The pinion shaft of a rotary air actuator drives a robot's shoulder through a sliding-disc coupling. This hub is the coupling's lower half.

Heights count from the top of the spacer on which the hub stands. The shaft is 7.98 mm thick and ends at 12 mm. Its key, 2 × 2 × 8 mm, has its middle at 6 mm and stands 0.8 mm out of the shaft. Up to 4 mm, the hub turns inside a 22 mm hole in a fixed shelf.

The acetal disc lies on the hub at 9 mm. It is 20 mm across with a 9 mm bore. In its underside is a slot 5 mm wide and 3.5 deep, which runs right across, in line with the key. The disc slides a little in every swing, as the two shafts are never quite in line.

Torque is 1.08 N·m in either direction, at 0.7 MPa. 300 a year, please.

At 20 mm across, the hub matches the disc and keeps 1 mm of air in the shelf's hole.

**Tongue.** It is 4.96 mm wide and 3.2 high. That is 0.3 short of the slot's floor, so the disc lies on the hub's flat face. The shaft's bore parts the tongue into two lugs. They touch the disc about 6.7 mm from the axis, each with 1,080 / 13.4 = 80 N on 19 mm², or 4 MPa.

**Key.** The keyway is broached right through. The key's round ends leave 6 mm of straight side, and the set screw's hole, which is wider than the keyway, cuts 2.2 mm out of the wall that it presses on. So the key presses with 1,080 / 4 = 270 N on 0.8 × 3.8 mm, which is 89 MPa and still well within 6061.

**Set screw.** An M3 screw bears on the key and keeps the hub from creeping up the shaft. It sits 6 mm up, at the key's middle, so its hole clears the shelf by 0.5 mm.

The hub is turned, then the tongue is milled. Hard anodising gives the sliding disc a hard face to run on.

The model, in OpenSCAD:

```openscad
// Drive hub.

$fn = 96;

eps = 0.01;
slip = 0.04;  // comes off the tongue's width, so that the disc slides on it
pinion_bearing = [8, 16, 5];
key = [2, 8];
keyway_depth = 1;
coupling_d = 20;
tongue = [5, 3.2];
drive_h = 9;
drive_key = 6;
set_screw_d = 3;

// A hub's bore, with its keyway on the -X side.
module keyed_bore(d, h) {
    translate([0, 0, -eps]) {
        cylinder(d = d, h = h + 2 * eps);
        translate([-d / 2 - keyway_depth, -key[0] / 2, 0])
            cube([d / 2 + keyway_depth, key[0], h + 2 * eps]);
    }
}

// A round body with a tongue across its top, along X.
module coupling() {
    h = drive_h + tongue[1];
    width = tongue[0] - slip;
    intersection() {
        cylinder(d = coupling_d, h = h);
        union() {
            translate([-coupling_d, -coupling_d, -eps])
                cube([2 * coupling_d, 2 * coupling_d, drive_h + eps]);
            translate([-coupling_d, -width / 2, -eps])
                cube([2 * coupling_d, width, h + 2 * eps]);
        }
    }
}

difference() {
    coupling();
    keyed_bore(pinion_bearing[0], drive_h + tongue[1]);

    // a set screw bears on the key
    translate([0, 0, drive_key])
        rotate([0, -90, 0])
            cylinder(d = set_screw_d, h = coupling_d);
}
```
